The customer's air pipe is screwed to a compressor cabinet here, and an inner hose brings the air. Datum: the inner face of the cabinet's wall, on the outlet's axis; outward is positive.

- The wall is 5.5 mm thick: a steel skin with a welded reinforcement. It has a 56 mm hole, and six 9 mm holes on a 72 mm circle.
- Outside: G1 1/4 female thread, 21 mm deep.
- Inside: G1 female thread, 18.5 mm deep, with its mouth at −53 mm.
- A fitter tightens the pipe with a large wrench. That torque must be held by a second wrench, not by the wall.
- From −13 mm inward, another unit's wall stands 60 mm beside the axis.
- Air at 10 bar, 11.5 at most, sometimes damp.
- 800 a year.

Two pipe threads on one axis make this a turned part. Free-cutting steel threads cleanly, and zinc plating protects it from damp.

A flange, 88 mm across and 10 mm thick, bears on the wall from inside. Six M8 threads go right through it, so the screws enter from outside and need no nuts. At 44 mm radius it clears the neighbour by 16 mm.

The nose is 55 mm across, passes the 56 mm hole and ends at 28 mm. Its last 16 mm are milled to a 50 mm hexagon for the second wrench. The hexagon starts at 12 mm, beyond the screw heads, which end at about 10.

Over the G1 1/4 thread the flats leave 4 mm of wall: 1.15 × 21 / 4 = 6 MPa. A 31 mm bore joins the threads.

CAD program (CadQuery, mm):

```python
"""Outlet socket. The air outlet, G1 1/4 to ISO 228; z = 0 is the inner face of the cabinet's wall, and +z points outward."""

import math
import cadquery as cq

UP = (0, 0, 1)
DOWN = (0, 0, -1)

G1, G114 = (33.25, 2.309), (41.91, 2.309)  # ISO 228
M8 = (8, 1.25)
LENGTH = 1290
HALF_L = LENGTH / 2
SHEET = 1.5
END_X = HALF_L - SHEET  # outer faces of the end panels
WALL_X = END_X - SHEET
OUTLET_INNER_X = -585
OUTLET_NOSE, OUTLET_HEXAGON = 28, (50, 16)  # outside the panel, for the fitter's counter-spanner: across flats, high
DOUBLER_T = 4
DOUBLER_X = DOUBLER_T - WALL_X


def tap_drill(thread):
    core = thread[0] - thread[1]
    return round(core, 1) if core < 13 else math.ceil(2 * core - 0.25) / 2


def port_depth(thread):
    """ISO 1179 thread depth."""
    return {G1: 18.5, G114: 21}[thread]


def core_depth(thread, length):
    return math.ceil(length + 2 * thread[1])


def tapped_bore(point, out, thread, length, depth=None):
    """A thread in a face, with its core hole running on to depth."""
    face = cq.Plane(origin=point, normal=out)
    core = cq.Workplane(face).circle(tap_drill(thread) / 2).extrude(-(depth or core_depth(thread, length)))
    return cq.Workplane(face).circle(thread[0] / 2).extrude(-length).union(core)


inner, (flats, high) = DOUBLER_X - OUTLET_INNER_X, OUTLET_HEXAGON

socket = (
    cq.Workplane("XZ")
    .moveTo(0, inner)
    .lineTo(23, inner)
    .lineTo(24, inner + 1)
    .lineTo(24, -22)
    .lineTo(27.5, -18)
    .lineTo(27.5, -11)
    .tangentArcPoint((28.5, -10), relative=False)
    .lineTo(43.5, -10)
    .lineTo(44, -9.5)
    .lineTo(44, -0.5)
    .lineTo(43.5, 0)
    .lineTo(27.5, 0)
    .lineTo(27.5, OUTLET_NOSE - 1)
    .lineTo(26.5, OUTLET_NOSE)
    .lineTo(0, OUTLET_NOSE)
    .close()
    .revolve(360, (0, 0, 0), (0, 1, 0))
)

around_hexagon = (
    cq.Workplane("XY", origin=(0, 0, OUTLET_NOSE - high))
    .circle(flats)
    .polygon(6, flats / math.cos(math.radians(30)))
    .extrude(high)
)
outlet_holes = cq.Workplane("XY").polarArray(36, 30, 360, 6).circle(M8[0] / 2).extrude(-10)

socket = (
    socket.cut(around_hexagon)
    .cut(tapped_bore((0, 0, OUTLET_NOSE), UP, G114, port_depth(G114)))
    .cut(tapped_bore((0, 0, inner), DOWN, G1, port_depth(G1), OUTLET_NOSE - inner))
    .cut(outlet_holes)
)

result = socket
```
